Left half of the dark panel in the middle of a carriage's front, round the shaft on which an X-ray arch tilts. Datum: the shaft's axis, and the steel wall behind the panel.

- It must come off with the shaft in place; the right half meets it on the axis.
- A fixed ring of 108 surrounds the shaft.
- A body cover overlaps it in front. That cover's back lies 28 ahead of the wall, and its edge runs 70 left of the axis, from the bottom up to 177 below. One M4 screw, 121 left and 184 below, holds both on a post 26 long.
- A curved surround overlaps it higher up. Its back edge lies 20 ahead of the wall and passes 142 left at 37 below, 257 left at 5 below, and 278 left at 67 above. From 37 down to 160 below, its edge runs straight at 142 left, and is notched to stay 0.3 in front of this panel.
- A strip cemented behind the seam, from 294 to 125 below, ties it to the right half.
- Bottom 313 below; steel overhead starts 69 above.
- Touch and wiping only. 120 a year.

Both neighbours lie in front of this panel, but the upper one stands 8 mm nearer the wall. So the panel can't be flat: it runs 28 ahead of the wall at the bottom and leans back to between 15 and 19 behind the surround. Every bend is parallel to the floor, so 2 mm ABS, routed flat and bent hot over a form, does it without a mould. The 2 mm also fills the space between the 26 mm post and the body cover.

The outline follows what covers it. It is 90 wide at the bottom, 20 past the body cover's edge, then 148, and up to 284 at the top, 6 to 8 mm behind the surround, so no edge shows. A half-round cut of 54.5 radius clears the ring by 0.5, and the seam's edge stops 0.3 mm short of the axis. With the cemented strip holding the middle, one screw keeps the panel on, but neither holds its top. From the strip's end to 50 above the axis, 175 mm of 2 mm ABS, 148 wide, gives 175³ / (3 x 2300 x 99) = 8 mm for each newton, so wiping alone would push it back onto the steel. A strip of firm foam 16 thick, 20 high and 200 long, cemented to its back 30 above the axis, from 65 to 265 left, therefore fills the 15 to 16 mm to the wall. The model shows the foam in place, as one solid with the panel; only the panel is ABS.

The model, in CadQuery:

```python
"""Left centre cover. z is the height above the floor: the shaft's axis is at x = 0, z = 340. The wall's front face is at y = -140; ahead of it is -y, and left is -x."""

import cadquery as cq

PIVOT_Z = 340
WALL = 3
FACE_T = 2
GAP = 0.3
CHASSIS_X = 300
BODY_Y = -168
BODY_LOW = 27
COVER_TOP = 407
RIM_Y = -230
BOWL_X = 142
FACET_EDGE = [(305, BOWL_X), (337, 255), (COVER_TOP, 276)]
CENTRE_PROFILE = [(BODY_Y, BODY_LOW), (BODY_Y, 228), (-155, 317), (-159, 348), (-155, COVER_TOP)]
SHROUD_RING = 108
FRONT_Y = -140
FOAM_X = 165
FOAM_Z = PIVOT_Z + 30
FOAM_L = 200
FOAM_H = 20
FOAM_REACH = 16.5  # from the wall to just inside the leaning sheet, so that the two join
CLEAR = {3: 3.4, 3.5: 3.9, 4: 4.5, 5: 5.5, 6: 6.6, 8: 9, 10: 11}
WRAP_SCREW = (121, BODY_Y - WALL, 156)
BEND_R = 10  # inside radius of the sheet's bends


def parallel(points, distance):
    """The corners of a line beside points, to its right by distance."""
    points = [cq.Vector(*p) for p in points]
    ways = [(b - a).normalized() for a, b in zip(points, points[1:])]
    normals = [cq.Vector(w.y, -w.x) for w in ways]
    corners = [
        p + (a + b) * (distance / (1 + a.dot(b)))
        for p, a, b in zip(points, [normals[0], *normals], [*normals, normals[-1]])
    ]
    return [(c.x, c.y) for c in corners]


def centre_cover(screw):
    """Half of the dark middle of the carriage's front."""
    middle = [(y + FACE_T / 2, z) for y, z in CENTRE_PROFILE]
    path = [(middle[0][0], 0), *middle[1:-1], (middle[-1][0], COVER_TOP + 1)]
    front = parallel(path, -FACE_T / 2)
    back = parallel(path, FACE_T / 2)
    cover = cq.Workplane("YZ").polyline(front + back[::-1]).close().extrude(CHASSIS_X)

    inside, outside = BEND_R, BEND_R + FACE_T
    bends = [
        *zip(front[1:-1], (outside, inside, outside)),
        *zip(back[1:-1], (inside, outside, inside)),
    ]
    for (y, z), radius in bends:
        corner = cq.selectors.NearestToPointSelector((CHASSIS_X / 2, y, z))
        cover = cover.edges("|X").edges(corner).fillet(radius)

    outline = [
        (GAP, BODY_LOW),
        (90, BODY_LOW),
        (90, 135),
        (BOWL_X + 6, 135),
        (BOWL_X + 6, FACET_EDGE[0][0] - 8),
        *[(x + 8, z - 8 * (z < COVER_TOP)) for z, x in FACET_EDGE[1:]],
        (GAP, COVER_TOP),
    ]
    rim = cq.Workplane("XZ", origin=(0, RIM_Y, 0))
    cover = cover.intersect(rim.polyline(outline).close().extrude(-100))
    cover = cover.cut(rim.center(0, PIVOT_Z).circle(SHROUD_RING / 2 + 0.5).extrude(-100))

    x, y, z = screw
    cover = cover.cut(
        cq.Workplane("XZ", origin=(x, y - 1, z)).circle(CLEAR[4] / 2).extrude(-(WALL + FACE_T + 2))
    )

    # a strip of firm foam, cemented to the back, rests the top on the wall
    foam = (
        cq.Workplane("XZ", origin=(FOAM_X, FRONT_Y, FOAM_Z))
        .rect(FOAM_L, FOAM_H)
        .extrude(FOAM_REACH)
    )
    return cover.union(foam)


result = centre_cover(WRAP_SCREW).mirror("YZ")
```
